Inside a small servo, the circuit board rattles: it has 0.2 mm of play between its posts and the ledges above. The potentiometer over it can also drop 0.2 mm in its clips. We want one piece between the two that quiets both.

When both are seated, the back of the board and the flat underside of the potentiometer are parallel and 3.55 mm apart. The free area between them is 6 × 9 mm, with folded wires along one long side that mustn't be pinched. The piece goes onto the board before the board is folded into the case, and has to stay put while that happens. Dry, warm air; 100,000 a year.

A soft spring that pushes the board down and the potentiometer up removes both rattles at once. Foam does this without a moulding tool and cannot short the circuit.

The pad is 4.5 thick when free. In the 3.55 gap it is squeezed by 0.95, or 21%. If the potentiometer drops by 0.2, the pad is squeezed harder and pushes it back to its seat.

At 5 × 5 it leaves 1 mm of the 6 mm width, so it can stay clear of the wires. The corners are rounded to 1 mm. It is cut from self-adhesive sheet on a steel-rule die, and the adhesive holds it to the board while the board is folded in.

The model, in OpenSCAD:

```openscad
// Foam pad.

$fn = 96;

FOAM_L = 5;
FOAM_W = 5;
FOAM_R = 1;
FOAM_T = 4.5;

linear_extrude(FOAM_T)
    offset(r = FOAM_R)
        square([FOAM_L - 2 * FOAM_R, FOAM_W - 2 * FOAM_R], center = true);
```
